Background: four finger levers of a wooden hand swing side by side in a row of bays. This part passes through all the bays and is the axle the levers turn on.

Requirements:
- Five upright walls, 3 mm thick, stand with their middles at 0, 19.6 and 39.2 mm to either side of the centre. Each has a hole 4.2 mm long and 3.2 mm high.
- The levers have round holes of 5.3 mm.
- It is pushed into the left outer wall first and must stand up by itself there, while levers and walls are threaded on one after another. They must slide freely.
- It must not stick out beyond the outer walls.
- Worst load: a shut lever presses 55 N down on it in one bay, through two plates 6.4 mm to either side of the bay's middle.
- Hand assembly, no glue. 12,000 a year.

It has to be tight in one wall and loose in everything else. A plain bar can't do both, so this one has a slightly wider head.

The bar is 81.4 mm long, flush with the outer walls, and 4 x 3 mm in section. That slides through the 4.2 x 3.2 mm holes, and its corners, 5 mm apart, turn in the levers' 5.3 mm holes. Over the last 3 mm at the left end it widens to 4.4 mm, 0.2 more than the hole. The head grips the left wall and holds the shaft upright while the rest is stacked. A short ramp leads into it, and the other end has a 0.5 mm lead-in.

It is laser-cut from 3 mm birch plywood, with the grain along it. Each plate presses with 27.5 N, 3.4 mm from the middle of a wall: 27.5 x 3.4 / (4 x 3² / 6) = 16 MPa, a quarter of the sheet's strength.

CAD program (OpenSCAD, mm):

```openscad
// Cross shaft. Levers and walls slide onto it; only its head is tight, in the left outer wall

$fn = 96;

T = 3;
PLAY = 0.2;                     // between neighbouring layers, as much as the sheet's thickness strays
LAYER = T + PLAY;
GRIP = 0.2;
PEG_W = 4;
LEAD = 0.5;                     // lead-in of the plain end and of the head
SPINE_PITCH = 6 * LAYER + 2 * PLAY;     // from wall to wall; a lever runs free in its bay on the thickest sheet
RAIL_X = 2 * SPINE_PITCH;

function both_edges(half) = concat(
    half,
    [for (i = [len(half) - 1 : -1 : 0]) [half[i][0], -half[i][1]]]
);

end = RAIL_X + T / 2;
half = PEG_W / 2;
head = (PEG_W + PLAY + GRIP) / 2;

linear_extrude(height = T, center = true)
    polygon(both_edges([
        [end, half - LEAD],
        [end - LEAD, half],
        [T - end, half],
        [T - LEAD - end, head],
        [-end, head]
    ]));
```
